Please design the one-way drive between a rack and a thread reel in a hand-pushed cleaner pen. All turns about y, and heights are from the pen's axis.

- Rack: module 0.6, 20 degrees, pitch line 4.8 mm from the axle's centre, at y = -5.6 to -3.35. It travels 10 mm and back.
- Axle: 2.3 mm at its end, y = -5.3, widening by 3 degrees a side toward the reel. A cover plate lies at y = -5.6.
- Reel: its ratchet ring spans y = -2.75 to -1.0, with 16 inward teeth, crests 4.2 mm and floors 4.6 mm from the axis. Its hub, 4.2 mm across, ends at y = -2.75.
- The thread pulls with about 3 N, up to 5.1 mm from the axis. On the way back the drive must skip with little force.
- The carrier's walls are 5.8 mm from the centre.

Volume: 200,000 a year.

Pitch radius and module fix 2 x 4.8/0.6 = 16 teeth, and 10 mm of rack turns them 10/4.8 rad = 119 degrees. The gear is 1.9 mm wide, with 0.1 mm of backlash.

I mould the pawls in one piece with the gear, in acetal, which bends and slides without separate springs. There are two, opposite each other, so that their side loads balance. Each is a curved arm 0.7 mm thick that sweeps 105 degrees round the reel's hub. That length lets it give the 0.3 mm between its free tip, at 4.5 mm, and the ring's crests.

Each pawl stands on a post of 2.4 x 1.2 mm. The 0.9 mm between gear and pawls leaves room for the mould's slides. The tapered bore follows the axle with 0.1 mm of clearance a side. A 0.6 mm deep well in the outer face keeps the gate's stub off the cover plate.

CAD program (FreeCAD, mm):

```python
"""Pinion. Involute pinion, with two curved pawls on posts"""

import FreeCAD as App
import Part
from FreeCAD import Vector
from math import acos, cos, degrees, pi, radians, sin, tan

PLAY = 0.2
FLOOR_Y = 5.45
AXLE_D = 3.4
AXLE_TAPER = 3
STUB_D = 4.3
RATCHET_R = (4.2, 4.6)
PAWL_Y, PAWL_R, PAWL_T, PAWL_ARC = (-2.75, -1.25), 3.3, 0.7, 105
PAWL_POST = (2.4, 1.2)  # length and thickness of the post that carries each pawl
MODULE, PINION_TEETH, PRESSURE_ANGLE, BACKLASH, GEAR_Y = 0.6, 16, radians(20), 0.1, (-5.55, -3.65)
WELL_R, WELL_DEPTH = (2, 3.5), 0.6  # in the pinion's outer face, for the gate
PITCH_R = MODULE * PINION_TEETH / 2
Y_AXIS = Vector(0, 1, 0)


def polar(r, angle, y):
    return Vector(r * cos(radians(angle)), y, r * sin(radians(angle)))


def line(a, b):
    return Part.LineSegment(a, b).toShape()


def arc(a, b, c):
    return Part.Arc(a, b, c).toShape()


def prism(edges, height):
    """The closed outline, extruded along y."""
    return Part.Face(Part.Wire(edges)).extrude(Vector(0, height, 0))


def lean(height, draft):
    return height * tan(radians(draft))


def axle_bore(y):
    """The radius of a bore that runs on the tapered axle at y."""
    return (AXLE_D + PLAY) / 2 - lean(FLOOR_Y - y, AXLE_TAPER)


base, tip, root = PITCH_R * cos(PRESSURE_ANGLE), PITCH_R + MODULE, PITCH_R - 1.25 * MODULE
outer, inner = PAWL_R + PAWL_T / 2, PAWL_R - PAWL_T / 2


def tooth_flank(r, way, turn=0):
    """A point on the flank of the tooth at turn; the flank is radial below the base circle."""
    roll = acos(base / max(r, base))
    half = (pi * MODULE - BACKLASH) / (4 * PITCH_R) + tan(PRESSURE_ANGLE) - PRESSURE_ANGLE - tan(roll) + roll
    return polar(r, turn + way * degrees(half), GEAR_Y[1])


pitch_angle = 360 / PINION_TEETH
gear = []
for i in range(PINION_TEETH):
    turn = i * pitch_angle
    gear += [
        line(tooth_flank(root, -1, turn), tooth_flank(base, -1, turn)),
        arc(tooth_flank(base, -1, turn), tooth_flank(PITCH_R, -1, turn), tooth_flank(tip, -1, turn)),
        line(tooth_flank(tip, -1, turn), tooth_flank(tip, 1, turn)),
        arc(tooth_flank(tip, 1, turn), tooth_flank(PITCH_R, 1, turn), tooth_flank(base, 1, turn)),
        line(tooth_flank(base, 1, turn), tooth_flank(root, 1, turn)),
        arc(
            tooth_flank(root, 1, turn),
            polar(root, turn + pitch_angle / 2, GEAR_Y[1]),
            tooth_flank(root, -1, turn + pitch_angle),
        ),
    ]
pinion = prism(gear, GEAR_Y[0] - GEAR_Y[1])

well_base = Vector(0, GEAR_Y[0], 0)
well = Part.makeCylinder(WELL_R[1], WELL_DEPTH, well_base, Y_AXIS).cut(
    Part.makeCylinder(WELL_R[0], WELL_DEPTH, well_base, Y_AXIS)
)
stub = Part.makeCylinder(STUB_D / 2 - 0.05, PAWL_Y[0] - 0.05 - GEAR_Y[1], Vector(0, GEAR_Y[1], 0), Y_AXIS)

post_x, post_z = outer - 0.65, (PAWL_POST[1] - PAWL_POST[0]) / 2
post_r, post_half = PAWL_POST[1] / 2, (PAWL_POST[0] - PAWL_POST[1]) / 2
low, high = post_z - post_half, post_z + post_half
a = Vector(post_x + post_r, GEAR_Y[1], low)
b = Vector(post_x + post_r, GEAR_Y[1], high)
c = Vector(post_x - post_r, GEAR_Y[1], high)
d = Vector(post_x - post_r, GEAR_Y[1], low)
post = prism(
    [
        line(a, b),
        arc(b, Vector(post_x, GEAR_Y[1], high + post_r), c),
        line(c, d),
        arc(d, Vector(post_x, GEAR_Y[1], low - post_r), a),
    ],
    PAWL_Y[1] - GEAR_Y[1],
)

heel_out, heel_in = polar(outer, 0, PAWL_Y[1]), polar(inner, 0, PAWL_Y[1])
bend = polar(outer, PAWL_ARC - 22, PAWL_Y[1])
tip_out, tip_in = polar(RATCHET_R[1] - 0.1, PAWL_ARC, PAWL_Y[1]), polar(inner, PAWL_ARC, PAWL_Y[1])
pawl = prism(
    [
        arc(heel_out, polar(outer, 45, PAWL_Y[1]), bend),
        line(bend, tip_out),
        line(tip_out, tip_in),
        arc(tip_in, polar(inner, 45, PAWL_Y[1]), heel_in),
        line(heel_in, heel_out),
    ],
    PAWL_Y[0] - PAWL_Y[1],
)

bore = Part.makeCone(
    axle_bore(PAWL_Y[0]),
    axle_bore(GEAR_Y[0]),
    PAWL_Y[0] - GEAR_Y[0],
    Vector(0, PAWL_Y[0], 0),
    Vector(0, -1, 0),
)

arms = [post, pawl]
arms += [arm.rotated(Vector(0, 0, 0), Y_AXIS, 180) for arm in arms]
result = pinion.cut(well).multiFuse([stub] + arms).cut(bore).removeSplitter()
Part.show(result)
```
